A stub axle carries the free wheel of a small robot's track from one side only. Its inner end stands on a 16 mm washer, the datum, where an M4 screw comes through a 4.3 mm hole and reaches 6 mm into it; the wheel turns on two ball bearings of 4 mm bore, whose outermost faces lie 14.9 and 37.1 mm from the datum, with inner rings 5.1 mm across and outer rings that begin at 5.2 mm. The track pulls sideways with up to 26 N, at worst all on the outer bearing, the wheel must stay on yet come off with a hand tool, use is indoors, and 6,000 axles are made a year.

With all the load on one side, the journal's root decides the strength. At worst the pull acts 21 mm beyond it, so a 3.97 mm journal sees 26 x 21 / 6.1 = 90 MPa, well within stainless 303. That steel also turns cleanly and needs no plating.

The body is 7 mm across, which leaves 1.5 mm of wall round the M4 thread and a foot wider than the washer's 4.3 mm hole. The thread is 8 mm deep for the screw's 6 mm.

Before the journal the axle steps down to a 5 mm collar, 0.6 mm long. The collar touches only the bearing's inner ring, where the full body would rub on the outer one. The axle is 37.4 mm long, 0.3 mm past the second bearing. A small washer under an M2 screw in the end therefore keeps the wheel on without squeezing the bearings.

The model, in FreeCAD:

```python
"""Idler axle. Its M4 end, at z = 0, is drawn against the 16 mm washer; the collar touches the bearing's inner ring only."""

from math import radians, tan
import FreeCAD as App
import Part
from FreeCAD import Vector

SHEET = 2
IDLER_SPACER = 17
TAP_DRILL = {2: 1.6, 3: 2.5, 4: 3.3}
DRILL_POINT = 118
BREAK, MOUTH = 0.3, 0.2  # chamfers of edges, and of tapped holes
FLANGE = 0.6
AXLE_D, JOURNAL_D, COLLAR_D, COLLAR, END_PLAY = 7, 3.97, 5, 0.6, 0.3  # journal and collar
AXLE_THREAD, AXLE_DRILL, TIP_THREAD, TIP_DRILL = 8, 10.5, 6.5, 8
FRAME_WIDTH = 78
EAR_OUT = FRAME_WIDTH / 2
WHEEL_MIDDLE = 67
IDLER_FACES = (WHEEL_MIDDLE - IDLER_SPACER / 2, WHEEL_MIDDLE + IDLER_SPACER / 2)
AXLE_START = EAR_OUT + SHEET
AXLE_SHOULDER = IDLER_FACES[0] - SHEET - FLANGE - AXLE_START
AXLE_LENGTH = IDLER_FACES[1] + SHEET + FLANGE + END_PLAY - AXLE_START


def turned(*points):
    """A solid of revolution about the z axis, from the (radius, z) corners of its profile."""
    corners = [Vector(x, 0, z) for x, z in points]
    profile = Part.Face(Part.makePolygon(corners + corners[:1]))
    return profile.revolve(Vector(0, 0, 0), Vector(0, 0, 1), 360)


def blind_hole(d, depth, drill_d, drill):
    """What a tapped hole takes away, from z = 0 downward: chamfer, finished size, drilled size and the drill's point."""
    r, point = drill_d / 2, drill_d / 2 / tan(radians(DRILL_POINT / 2))
    return turned((0, 0), (0, -drill - point), (r, -drill), (r, -depth), (d / 2, -depth), (d / 2, -MOUTH), (d / 2 + MOUTH, 0))


def tapped_hole(d, thread, drill):
    return blind_hole(d, thread, TAP_DRILL[d], drill)


r, collar, journal, step = AXLE_D / 2, COLLAR_D / 2, JOURNAL_D / 2, AXLE_SHOULDER - COLLAR
axle = turned((0, 0), (r - BREAK, 0), (r, BREAK), (r, step - BREAK), (r - BREAK, step), (collar, step), (collar, AXLE_SHOULDER),
              (journal, AXLE_SHOULDER), (journal, AXLE_LENGTH - BREAK), (journal - BREAK, AXLE_LENGTH), (0, AXLE_LENGTH))
axle = axle.cut(tapped_hole(4, AXLE_THREAD, AXLE_DRILL).rotated(Vector(0, 0, 0), Vector(1, 0, 0), 180))
axle = axle.cut(tapped_hole(2, TIP_THREAD, TIP_DRILL).translated(Vector(0, 0, AXLE_LENGTH)))

result = axle
Part.show(result)
```
